The body covers of a rental octocopter stand on a flat frame plate and come off often. Each needs feet inside its upright sides, so that a screw from below can hold it.

- Datum: the screw's axis, at the plate's top face.
- The M3 screw passes a 3 mm plate and stands 5 mm above it.
- The cover's outside is 14.5 mm from the axis at plate level, and leans 1.5° toward it going up. On the nose cover, which takes two of every six feet and whose sides come out thinner than the cowl's, it is 0.15 mm nearer.
- The cover is formed polycarbonate, nominally 1.2 mm thick; allow 1.5 mm.
- Load: 22 N in any direction, from a 1.1 kg terminal on the cover at 2 g.
- Rain and petrol splashes.
- 600 a year.

The foot joins a leaning, slightly uneven wall to an upright screw that is turned again and again. I print it in PA12, which stands petrol and needs no mould for 600 a year.

A back plate, 20 x 24 x 2 mm, leans by the same 1.5° as the cover and gives the glue its area. It stands 1.65 mm inside the cover's outer face, which leaves room for the thickest wall and a 0.15 mm glue line. On the nose it stands 1.5 mm inside, which with the same glue line suits walls of up to 1.35 mm. That misses the 1.5 mm to be allowed for: where a nose's side measures more than 1.35 mm, the back plate must be sanded down by the difference, at most 0.15 mm of its 2 mm, before it is glued.

Glue alone could peel, so two 2.3 mm pilot holes, 10 mm apart, take tapping screws through the cover. They end short of the main bore.

An 11 mm boss, 11 mm high, stands on the frame plate. Its 4 mm bore takes a 6 mm long M3 insert from below, because a thread cut in nylon would wear. The 5 mm of screw ends inside it. A solid block joins boss and back plate, so the 22 N meets no thin neck.

CAD program (OpenSCAD, mm):

```openscad
// Cover lug. Bonded and screwed inside a cover's flank, which lies toward +X; it stands on the belly plate, and takes a heat-set insert

$fn = 96;
eps = 0.01;

ARM_Z = 455;  // middle of the aircraft's arms above the floor
BOND = 0.15;  // glue line, a side
BLOCK_H = 46;
BELLY_TOP = ARM_Z - BLOCK_H / 2;
COVER_WALL = 1.2;
BODY_HALF = 141;
LINING = COVER_WALL + 2 * BOND;  // from a cover's outside to what lies behind it: the free side of a formed wall strays
DRAFT_ANGLE = 1.5;
DRAFT = tan(DRAFT_ANGLE);  // the covers' upright walls lean, as those of any shell made on a tool
FLANK_Z = 490;  // height at which the flank is BODY_HALF from the middle
LUG_X = 128;
LUG_H = 11;
PILOT = 2.3;
INSERT_D = 4;
LUG_SCREW_Y = 5;
LUG_SCREW_Z = 6;

// The flank's outside, and the lug's bonded face behind it, at a height above the belly plate
function flank(z) = BODY_HALF - LUG_X - (BELLY_TOP + z - FLANK_Z) * DRAFT;
function wall(z) = flank(z) - (LINING + BOND) / cos(DRAFT_ANGLE);  // the cowl's flanks come out thickest

module flange() {
    rotate([90, 0, 0])
        linear_extrude(20, center = true)
            polygon([[wall(0) - 2, 0], [wall(0), 0], [wall(24), 24], [wall(24) - 2, 24]]);
}

module boss() {
    cylinder(d = 11, h = LUG_H);
    translate([2, -LUG_SCREW_Y - 3.5, 0])
        cube([wall(LUG_H) - 1 - 2, 2 * (LUG_SCREW_Y + 3.5), LUG_H]);
}

// The two screws bear on the flank and run square to it
module lug_screws() {
    for (y = [-LUG_SCREW_Y, LUG_SCREW_Y])
        translate([flank(LUG_SCREW_Z), y, LUG_SCREW_Z])
            rotate([0, -90 - DRAFT_ANGLE, 0])
                cylinder(d = PILOT, h = 11);
}

difference() {
    union() {
        flange();
        boss();
    }
    translate([0, 0, -eps])
        cylinder(d = INSERT_D, h = LUG_H + 2 * eps);
    lug_screws();
}
```
